- Purpose: the face at the end of a robot's wrist to which customers bolt their tools.
- Tool side: ISO 9409-1-50-4-M6, that is 63 mm outside, a 31.5 mm recess, four M6 on a 50 mm circle, and a 6 mm dowel on the same circle.
- Wrist side: the reducer's output, 20 mm behind the tool face. It is 54 mm across, with eight M3 threads on a 40 mm circle.
- A fixed ring of 66 mm bore surrounds the flange's rear edge.
- A bush, 14 mm across and 14 mm long, sits on the axis and leads a hose through.
- Loads: 10 kg with the tool; 34 N m peak about the axis.
- Tools are changed often. 40 a year.

The standard fixes the front and the reducer fixes the back; what is left is how to join them within 20 mm. I turn the flange from C45, because M6 threads only 11 mm deep have to survive many tool changes.

At the back, a lip 3 mm deep fits over the 54 mm output and centres the flange. The eight M3 screws go in from the front, with their heads seated 9 mm down, clear of the tool. They sit half a pitch away from the M6 threads, which leaves 3.8 mm of steel between the holes. Tightened to about 3.9 kN each, they hold 8 x 3.9 x 0.12 = 3.7 kN by friction; 34 N m at 20 mm radius needs 1.7 kN.

The recess is 6 mm deep, and the 14 mm bore behind it takes the bush over its full length. The dowel hole and the recess are held to 0.02 mm, so tools repeat their position.

The model, in FreeCAD:

```python
"""Tool flange."""

import math
import FreeCAD as App
import Part
from FreeCAD import Vector


def circle_of(pcd, count, start=0):
    """Places on a bolt circle."""
    turns = [math.radians(start + 360 * k / count) for k in range(count)]
    return [(pcd / 2 * math.cos(a), pcd / 2 * math.sin(a)) for a in turns]


G14 = 13.16  # pipe thread G 1/4, ISO 228
PITCH = {3: 0.5, 4: 0.7, 5: 0.8, 6: 1, 8: 1.25, 10: 1.5, 12: 1.75, G14: 1.337, 16: 2, 20: 2.5, 24: 3, 32: 1.5, 36: 4, 45: 3, 60: 4}  # ISO 261
TAP_DRILL = {3: 2.5, 4: 3.3, 5: 4.2, 6: 5, 8: 6.8, 10: 8.5, 12: 10.2, G14: 11.8, 16: 14, 20: 17.5, 24: 21, 36: 32, 45: 42}
CLEAR = {3: 3.4, 4: 4.5, 5: 5.5, 6: 6.6, 8: 9, 10: 11, 12: 13.5, 16: 17.5, 20: 22, 36: 39}  # ISO 273
HEAD = {3: 5.5, 4: 7, 5: 8.5, 6: 10, 8: 13, 10: 16, 12: 18, 16: 24, 20: 30, 36: 54}  # ISO 4762
LEAD_IN = 0.5
J6 = {"out_d": 54, "out_pcd": 40, "out_count": 8, "out_screw": 3}
TOOL_SCREWS, TOOL_DOWEL, TOOL_RECESS = circle_of(50, 4, 45), [(25, 0)], 31.5  # ISO 9409-1-50-4-M6


def broken(profile, edge=LEAD_IN):
    """A turned profile (r, z), drawn anticlockwise, with its square outer corners chamfered."""
    points, out = [Vector(r, z, 0) for r, z in profile], []
    for before, here, after in zip(points[-1:] + points, points, points[1:] + points[:1]):
        a, b = (here - before).normalize(), (after - here).normalize()
        square = here.x > 0 and a.cross(b).z > 0.99 and min((here - before).Length, (after - here).Length) > 2 * edge
        out += [here - a * edge, here + b * edge] if square else [here]
    return [(p.x, p.y) for p in out]


def revolved(profile):
    """Revolves a profile (r, z) about Z."""
    points = [Vector(r, 0, z) for r, z in profile]
    face = Part.Face(Part.makePolygon(points + points[:1]))
    return face.revolve(Vector(0, 0, 0), Vector(0, 0, 1), 360)


def sink(body, spots, profile):
    tool = revolved(profile)
    return body.cut([tool.translated(Vector(x, y, 0)) for x, y in spots])


def tap(body, spots, size, depth):
    """Blind threads; the tap drill runs three pitches further."""
    r, end = TAP_DRILL[size] / 2, depth + 3 * PITCH[size]
    return sink(body, spots, [(0, -end - 0.6 * r), (r, -end), (r, -depth), (size / 2, -depth), (size / 2, 0), (0, 0)])


def dowel_hole(body, spots, d, depth):
    """Blind reamed holes; the drill runs 1 further."""
    r = d / 2 - 0.1
    return sink(body, spots, [(0, -depth - 1 - 0.6 * r), (r, -depth - 1), (r, -depth), (d / 2, -depth), (d / 2, 0), (0, 0)])


def counterbore(body, spots, size, sunk, depth):
    r, head = CLEAR[size] / 2, (HEAD[size] + (1 if size < 8 else 2)) / 2
    return sink(body, spots, [(0, -depth), (r, -depth), (r, -sunk), (head, -sunk), (head, 0), (0, 0)])


def output_spots(unit):
    return circle_of(unit["out_pcd"], unit["out_count"], 180 / unit["out_count"])


TOOL_FLANGE = [(J6["out_d"] / 2, -23), (31.5, -23), (31.5, 0), (TOOL_RECESS / 2, 0), (TOOL_RECESS / 2, -6), (7, -6), (7, -20), (J6["out_d"] / 2, -20)]

flange = revolved(broken(TOOL_FLANGE))
flange = counterbore(flange, output_spots(J6), J6["out_screw"], 9, 20)
flange = tap(flange, TOOL_SCREWS, 6, 11)
flange = dowel_hole(flange, TOOL_DOWEL, 6, 7)

result = flange
Part.show(result)
```
